Where each arm tube of a crop drone enters the body, spray and wash water must stay out of the electronics. Design the seal. Datum: the outer face of the body wall at the height of the tube's axis, z = 0, z outward along the tube.

- Tube: 40 mm outside, smooth, fixed, passing square through the middle of the opening.
- Opening: 48 mm round in a 2 mm plastic wall. Half lies in the lower shell and half in a lift-off canopy, with a gap of about 1.2 mm between them, which a sponge strip fills up to the seal. Above and below the gap the wall leans inward by about 3°, so at the top and bottom of the opening its outer face lies at about z = -1.2 mm.
- The seal stays on the tube when the canopy comes off, and the canopy closes over it again.
- It is slid along the tube at assembly.
- Spray chemicals, sunlight, daily hosing.
- Four per aircraft, 480 a year.

The seal has to be tight on two diameters and stretch over a tube, so it is rubber. EPDM suits sunlight and water-based sprays. A flanged shape cannot be cut from sheet, and 480 a year justify a simple press mould.

The bore is 39 mm. On the 40 mm tube it stretches by 2.6%, which holds it in place without a clip while still letting it slide at assembly.

A spigot reaches 5 mm inward, past the 2 mm wall. As moulded it is 48.4 mm across at z = 0 and narrows to 47.4 mm at its inner end. Rubber keeps its volume, so on the tube these grow to about 49.2 and 48.2 mm. At the wall's outer face both halves of the opening then squeeze it by about 0.6 mm beside the gap, and by about 0.5 mm at the top and bottom, where the wall lies further in.

Outside, a 60 mm flange covers the edge by 6 mm and also hides the ends of the gap. It is flat, so it meets the leaning wall only beside the gap and stands off by up to 1.6 mm at the top and bottom; there the spigot alone seals. From the flange a cone runs down to a 2 mm thick edge round the tube at z = 9 mm, which sheds water and brings the grip on the tube to 14 mm.

The part in CadQuery (millimetres):

```python
"""Root ring."""

import cadquery as cq

ARM_PORT = 48
RING_D, RING_BORE, RING_FLANGE, RING_NOSE, RING_SPIGOT = 60, 39, 3, 9, 5

bore, spigot = RING_BORE / 2, ARM_PORT / 2 + 0.2

# A section to revolve about z, from (radius, height) corners.
result = (
    cq.Workplane("XZ")
    .polyline([
        (bore, -RING_SPIGOT),
        (spigot - 0.5, -RING_SPIGOT),
        (spigot, 0),
        (RING_D / 2, 0),
        (RING_D / 2 - 0.5, RING_FLANGE),
        (RING_D / 2 - 3, RING_FLANGE + 0.5),
        (bore + 2, RING_NOSE),
        (bore, RING_NOSE),
    ])
    .close()
    .revolve(360, (0, 0, 0), (0, 1, 0))
)
```
